On the back of a butterfly-shaped quadcopter stands a pair of small lifted wings. They are for looks only.

Datum: the craft's middle between its rotors, on the floor; x outward, y toward the tail, z up, in mm.
- It sits on a flat foam face, z = 16.8 + x − 0.141y, which in plan spans y −28 to 36 and reaches out to x = 34.
- That face has a hollow, x 16 to 31 and y −17 to 20, which must be hidden. So must, seen from above, two wells of 8 mm that cut through its outer edge, at (28, −18) and (25.5, 25.5): in them sit screws that hold the foam body, reached from above.
- Rotors of 45 mm turn at (59.5, −31.5), z = 36, and at (59.5, 31.5), z = 27. Cover at most 5 mm of their inner edge.
- Nothing may stand higher than z = 72.
- Each may weigh 1 g at most, and must survive landing upside down from 1.5 m.
- It comes off for service.
- One part serves left and right: 200,000 a year.

A part that only has to be seen, and that hits the floor first when the toy lands on its back, should bend and spring back. I use coloured PET film, 0.1 mm thick, cut on a steel-rule die. Its area of about 27 cm² weighs 0.4 g. A moulded wing of 0.8 mm would be eight times as thick and would pass the gram.

The film is flat and has no features on either face, so turned over it fits the other side, and one die serves both.

In plan the outline runs from y = −50 to 54, well past the foam face at both ends, so that the tips stand free like a butterfly's. Its inner edge starts at x = 15.2, which covers the hollow. The two wells lie between x = 21.5 and 32, where the film runs from 17 to 38, so it covers them from above; from the side, their screws can still be seen under it. The outer edge reaches x = 41.2, at a height of 64 mm, and overlaps the front rotor by about 3 mm. The edge is a smooth curve with rounded tips. Tape on the foam round the hollow, kept clear of the two screw wells, holds the film and lets it be peeled off.

The part in OpenSCAD (millimetres):

```openscad
// Raised wing, left, laid flat: the origin is 16.8 above the brief's datum, and z is square to the film.

$fn = 96;

FILM_RISE = 45;
FILM_PITCH = 8;
FILM_T = 0.1;
FILM = [
    [15.2, -14.5], [17, -22], [20, -30], [24, -38], [28, -44], [32, -48], [36.5, -50],
    [39.5, -48.3], [41.2, -42], [40.3, -35], [39, -29], [38.3, -23], [38.5, -18], [38, -13],
    [38, -7], [36.5, -2], [34.8, 3], [35.7, 7], [38, 12], [38.8, 17], [38.3, 23],
    [37.8, 30], [37, 35], [35.8, 40], [34, 44], [32.7, 48.3], [30.7, 50.3], [29.5, 53],
    [28, 54.4], [26.3, 53.3], [23.8, 49], [21, 42], [17.5, 35], [15.2, 28]
];
SPLINE_STEPS = 24; // segments between two points of the outline

// Distance along the chords to each point.
function chord_lengths(p) = [
    for (i = 0, t = 0;
         i < len(p);
         t = t + (i + 1 < len(p) ? norm(p[i + 1] - p[i]) : 0), i = i + 1) t
];

// Slope at the first point of the cubic through four points.
function end_slope(p, t) =
    let (
        d01 = (p[1] - p[0]) / (t[1] - t[0]),
        d12 = (p[2] - p[1]) / (t[2] - t[1]),
        d23 = (p[3] - p[2]) / (t[3] - t[2]),
        d012 = (d12 - d01) / (t[2] - t[0]),
        d123 = (d23 - d12) / (t[3] - t[1]),
        d0123 = (d123 - d012) / (t[3] - t[0])
    )
    d01 + d012 * (t[0] - t[1]) + d0123 * (t[0] - t[1]) * (t[0] - t[2]);

// Slopes from point i - 1 on, for continuous curvature; slope[i - 1] = g - c * slope[i].
function slopes(p, t, last, i, c, g) =
    i == len(p) - 1
        ? [g - c * last, last]
        : let (
              h0 = t[i] - t[i - 1],
              h1 = t[i + 1] - t[i],
              r = 3 * (h1 / h0 * (p[i] - p[i - 1]) + h0 / h1 * (p[i + 1] - p[i])),
              k = 2 * (h0 + h1) - h1 * c,
              rest = slopes(p, t, last, i + 1, h0 / k, (r - h1 * g) / k)
          )
          concat([g - c * rest[0]], rest);

// Smooth cubic curve through all the points.
function spline(p) =
    let (
        n = len(p),
        t = chord_lengths(p),
        first = end_slope([for (i = [0:3]) p[i]], [for (i = [0:3]) t[i]]),
        last = end_slope([for (i = [1:4]) p[n - i]], [for (i = [1:4]) t[n - i]]),
        m = slopes(p, t, last, 1, 0, first)
    )
    concat(
        [
            for (i = [0:n - 2], s = [0:SPLINE_STEPS - 1])
                let (u = s / SPLINE_STEPS, v = 1 - u, h = t[i + 1] - t[i])
                p[i] * (1 + 2 * u) * v * v
                + p[i + 1] * (3 - 2 * u) * u * u
                + m[i] * h * u * v * v
                - m[i + 1] * h * u * u * v
        ],
        [p[n - 1]]
    );

// The part of a slanted plane that stands over an outline in plan, in the plane's own coordinates.
function laid_flat(plan, rise, pitch) =
    let (
        along = sqrt(1 + pow(tan(rise), 2)),
        normal = sqrt(1 + pow(tan(rise), 2) + pow(tan(pitch), 2))
    )
    [
        for (p = plan)
            [p[0] * along - p[1] * tan(rise) * tan(pitch) / along, p[1] * normal / along]
    ];

module film() {
    linear_extrude(height = FILM_T)
        polygon(laid_flat(spline(FILM), FILM_RISE, FILM_PITCH));
}

film();
```
